- Clear window of a heated cabinet's door; two stand one behind the other in each door, with air between.
- The aluminium frame's clear opening is 190 x 1,190 mm. Round it runs a groove 8 mm deep and 5 mm wide.
- A rubber channel lines the groove: 1 mm on each face, and at the bottom a sponge back that is 3 mm thick and can be squeezed to 1 mm.
- The inner pane warms from 20 to 65 °C, while the frame stays within 10 K of the room.
- Hospital corridors: trolleys strike the doors, and splinters near food are not acceptable.
- 400 a year.

Splinters rule out plain glass, so the pane is polycarbonate. The groove less its rubber leaves 3 mm for the thickness.

Polycarbonate's growth sets the outline. Over 1,200 mm and 45 K it grows by 1,200 x 0.000065 x 45 = 3.5 mm, while the frame grows by about 0.3 mm. The pane must therefore be free to gain 3.2 mm. I cut it to 200 x 1,200 mm: it enters the groove by 5 mm on every side and leaves 3 mm to the bottom, of which the sponge can give up 2 mm. That makes 4 mm over the height, and the sponge keeps the pane centred.

It is routed from flat sheet on a vacuum table, with no tooling. The corners have a 2 mm radius. There are no holes, as cracks would start from them when the pane moves.

The model, in CadQuery:

```python
"""Wide pane."""

import cadquery as cq

DOOR_H = 1270
FRAME_W = 40
WIDE = 310
PANE_T = 3
GROOVE = 8
GRIP_W = 40
GLAZING_T = 1
PANE_ROOM = 2

GLAZED_H = DOOR_H - 2 * FRAME_W


def pane_size(width, beyond=0):
    """A pane, or what lies so far beyond its edges."""
    seat = GROOVE - GLAZING_T - PANE_ROOM + beyond
    return width - 2 * FRAME_W - GRIP_W + 2 * seat, GLAZED_H + 2 * seat


width = WIDE

result = (
    cq.Workplane("XY")
    .rect(*pane_size(width))
    .extrude(PANE_T)
    .edges("|Z")
    .fillet(2)
)
```
